We need the body that holds a robot joint's motor and carries its strain wave gear. Heights are from the joint's rear face.

- Gear brim: bore 88, outside 110, lies at 42.3. Twelve M4 screws on a 102 circle, first at 12.3 degrees, end in your part. Four M3 heads, 5.5 x 3, hang below the brim midway between them, first at 27.3. A 90.5 x 1.5 O-ring seals here.
- Flexspline: bore 61.3, floor from 44.9, flexing near 63.
- Stator: 80 diameter, 23 to 38; windings within 75, up to 41.
- Bearing 40 x 52 x 7 from 48 to 55, held from behind by a plate with four M2 screws on 55.6, from 45 degrees.
- Shaft seal 45 x 52 x 4 from 57.3.
- End cover: 88 pilot, 17 to 21.5, eight M2 on 84 from 22.5 degrees, 2 mm dowel at radius 41.8, 38.5 degrees.

The motor reacts 3 N m and must shed heat. Bearing and gear must be concentric within about 0.02. 1,000 a year, no casting tools.

Concentricity rules this part. Stator seat, bearing seat, cover pilot and gear pilot are turned in one chucking from thick 6061 tube, which also leads the motor's heat out. Drilling from both ends follows, then anodising with the seats masked.

The bearing sits in a boss that reaches into the flexspline. It is 60 mm outside, with a 4 mm wall, and narrows to 57 mm toward the teeth, where the flexspline moves most. A shoulder of 49 mm bore separates bearing and seal.

The stator stops on a step at 38, and beyond it a 77 mm room clears the windings. The flange is 11.3 mm thick, so the M4 threads run right through it. Four pockets, 6 mm wide and 3.5 deep, take the M3 heads and so fix the gear's angle. The gear pilot is 87.98 mm, 0.02 under the brim's bore. The O-ring groove lies between that pilot and the M4 holes.

The part in FreeCAD (millimetres):

```python
"""Motor housing."""

import math
import FreeCAD as App
import Part
from FreeCAD import Vector

FRAME_D = 110
BODY_D = 90
SEAM_Z = 17
FLANGE_Z = 31
BRIM_Z = 42.3
EDGE, LEAD, BREAK = 0.5, 0.3, 0.2  # chamfers: outer edges, lead-ins, thin rims
BOND = 0.05
PILOT = 0.02
FIXED_PCD, FIXED_HOLES, FIXED_TURN = 102, 12, 12.3  # fixed face of a size 25 hat gear: 12 x M4 on 102
PITCH = {2: 0.4, 2.5: 0.45, 3: 0.5, 4: 0.7}  # ISO coarse threads
BRIM_BORE = 88
FACE_RING_D, FACE_GROOVE_W, FACE_GROOVE_DEPTH = 92, 2.1, 1.15  # O-ring 90.5 x 1.5 under the brim
STATOR_D = 80
STACK_Z = 23
STACK = 15
FRONT_BEARING, FRONT_Z = (40, 52, 7), 48  # 6808
SHAFT_SEAL, SHAFT_SEAL_Z = (45, 52, 4), 57.3
FRONT_TOP = FRONT_Z + FRONT_BEARING[2]
WALL_Z, WALL_TOP, BOSS_D, BOSS_NOSE_D, BOSS_TOP, BOSS_SHOULDER_D, WINDING_ROOM_D = 42, 44, 60, 57, 61.7, 49, 77
HEAD_POCKET_D, HEAD_POCKET_DEPTH = 6, 3.5  # takes the brim's retaining screws, which clock the gear
CLAMP_PCD = 55.6
CLAMP_THREAD = 5
COVER_D = 88
COVER_TOP = 21.5
COVER_PCD = 84
COVER_SCREWS = 8
COVER_TURN = 22.5
COVER_THREAD = 6.5
DOWEL_R = 41.8
DOWEL_TURN = 38.5
DOWEL_HOLE = 2.2
DOWEL_DEPTH = 3.5


def polar(radius, angle):
    return radius * math.cos(math.radians(angle)), radius * math.sin(math.radians(angle))


def bolt_circle(pcd, count, turn=0):
    return [polar(pcd / 2, turn + 360 * k / count) for k in range(count)]


FIXED_BOLTS = bolt_circle(FIXED_PCD, FIXED_HOLES, FIXED_TURN)
BRIM_SCREWS = bolt_circle(FIXED_PCD, 4, FIXED_TURN + 180 / FIXED_HOLES)
CLAMP_BOLTS = bolt_circle(CLAMP_PCD, 4, 45)
COVER_BOLTS = bolt_circle(COVER_PCD, COVER_SCREWS, COVER_TURN)
DOWEL_AT = polar(DOWEL_R, DOWEL_TURN)


def chamfered(outline):
    """The corners (diameter, z) of a turned outline; a third number chamfers that corner."""
    corners = [Vector(d / 2, 0, z) for d, z, *_ in outline]
    points = []
    for k, corner in enumerate(corners):
        if len(outline[k]) > 2:
            for other in (corners[k - 1], corners[(k + 1) % len(corners)]):
                points.append(corner + (other - corner).normalize() * outline[k][2])
        else:
            points.append(corner)
    return points


def turned(outline):
    points = chamfered(outline)
    section = Part.Face(Part.makePolygon(points + [points[0]]))
    return section.revolve(Vector(0, 0, 0), Vector(0, 0, 1), 360)


def band(bore, outside, low, high):
    """A plain ring."""
    return turned([(bore, low), (outside, low), (outside, high), (bore, high)])


def drill_depth(m, thread):
    """Full-diameter depth of the tap drill under a blind thread."""
    return thread + 3 * PITCH[m]


def blind_thread(m, thread, at):
    """A blind thread going up from a face that looks to the rear."""
    tap_drill = Part.makeCylinder((m - PITCH[m]) / 2, drill_depth(m, thread), at)
    return Part.makeCylinder(m / 2, thread, at).fuse(tap_drill).removeSplitter()


HOUSING_OUTLINE = [
    (COVER_D, SEAM_Z, BREAK), (BODY_D, SEAM_Z, BREAK), (BODY_D, FLANGE_Z), (FRAME_D, FLANGE_Z, EDGE), (FRAME_D, BRIM_Z, EDGE),
    (BRIM_BORE - PILOT, BRIM_Z), (BRIM_BORE - PILOT, WALL_TOP, LEAD), (BOSS_D, WALL_TOP), (BOSS_D, FRONT_TOP - 3), (BOSS_NOSE_D, FRONT_TOP),
    (BOSS_NOSE_D, BOSS_TOP, EDGE), (SHAFT_SEAL[1], BOSS_TOP, EDGE),
    (SHAFT_SEAL[1], SHAFT_SEAL_Z), (BOSS_SHOULDER_D, SHAFT_SEAL_Z), (BOSS_SHOULDER_D, FRONT_TOP), (FRONT_BEARING[1], FRONT_TOP),
    (FRONT_BEARING[1], WALL_Z, LEAD), (WINDING_ROOM_D, WALL_Z), (WINDING_ROOM_D, STACK_Z + STACK), (STATOR_D + BOND, STACK_Z + STACK),
    (STATOR_D + BOND, COVER_TOP, LEAD), (COVER_D, COVER_TOP)]

housing = turned(HOUSING_OUTLINE)
tools = [band(FACE_RING_D - FACE_GROOVE_W, FACE_RING_D + FACE_GROOVE_W, BRIM_Z - FACE_GROOVE_DEPTH, BRIM_Z)]
for x, y in FIXED_BOLTS:
    tools.append(Part.makeCylinder(4 / 2, BRIM_Z - FLANGE_Z + 2, Vector(x, y, FLANGE_Z - 1)))  # M4 through the flange
for x, y in BRIM_SCREWS:
    tools.append(Part.makeCylinder(HEAD_POCKET_D / 2, HEAD_POCKET_DEPTH, Vector(x, y, BRIM_Z - HEAD_POCKET_DEPTH)))
for x, y in CLAMP_BOLTS:
    tools.append(blind_thread(2, CLAMP_THREAD, Vector(x, y, WALL_Z)))
for x, y in COVER_BOLTS:
    tools.append(blind_thread(2, COVER_THREAD, Vector(x, y, COVER_TOP)))
tools.append(Part.makeCylinder(DOWEL_HOLE / 2, DOWEL_DEPTH, Vector(*DOWEL_AT, COVER_TOP)))

result = housing.cut(tools)
Part.show(result)
```
